Three chromed zinc prongs hold the necks of glass flasks in a laboratory clamp. Each needs a soft cover.

- Prong: a round bar 6 mm in diameter. Its centreline has two legs of 22 mm that meet at a 37.5° bend, rounded to 6 mm radius. The free end is a half ball; the other end runs into the clamp's body.
- The whole prong is to be covered, tip included, as glass of 10 to 60 mm may touch it anywhere.
- Up to 40 N presses the cover on the glass. It must not slide off when a neck is drawn out.
- The middle prong closes between two others 26 mm apart, centre to centre.
- Wiped with water, detergent and 70% ethanol, at 5 to 60 °C; no open flame.
- 60,000 a year.

The cover has to grip glass, stay soft and keep its place on a bent bar. TPE does this, moulded directly on the prong. A separate tube would have to be stretched round the bend, and dipping leaves a thicker drop at the tip.

The wall is 1 mm everywhere, so the cover is 8 mm across and follows the prong through the bend to a closed, rounded tip. An even wall fills and cools evenly, and no thin place lets metal through to the glass.

The bend keeps the sleeve from sliding straight off, and the closed end stops it creeping back along the prong. Between the outer prongs, with their own sleeves on, 18 mm is left. The middle one passes with 5 mm on each side.

The part in build123d (millimetres):

```python
"""Sleeve."""

from math import cos, radians, sin
from build123d import *

prong_d = 6
knee_r = 6
sleeve_wall = 1
knee, shin, shin_angle, claw, claw_angle = Vector(-67.5, 0, 23.5), 22, 12.5, 22, 25
prong_root = knee + Vector(cos(radians(shin_angle)), 0, -sin(radians(shin_angle))) * shin
prong_tip = knee - Vector(cos(radians(claw_angle)), 0, sin(radians(claw_angle))) * claw


def round_bar(path, r, domed=()):
    """A round bar along a path, with a half ball on each end named (0, 1)."""
    with BuildPart() as p:
        with BuildSketch(Plane(path @ 0, x_dir=(0, 1, 0), z_dir=path % 0)):
            Circle(r)
        sweep(path=path)
        for end in domed:
            with Locations(Plane(path @ end, x_dir=(0, 1, 0), z_dir=(path % end) * (2 * end - 1))):
                Sphere(r, arc_size1=0, align=None)
    return p.part


def prong(r):
    with BuildLine(Plane.XZ) as line:
        FilletPolyline(*[(v.X, v.Z) for v in (prong_root, knee, prong_tip)], radius=knee_r)
    return round_bar(line.wire(), r, (1,))


with BuildPart() as p:
    add(prong(prong_d / 2 + sleeve_wall))
    add(prong(prong_d / 2), mode=Mode.SUBTRACT)

result = p.part
```
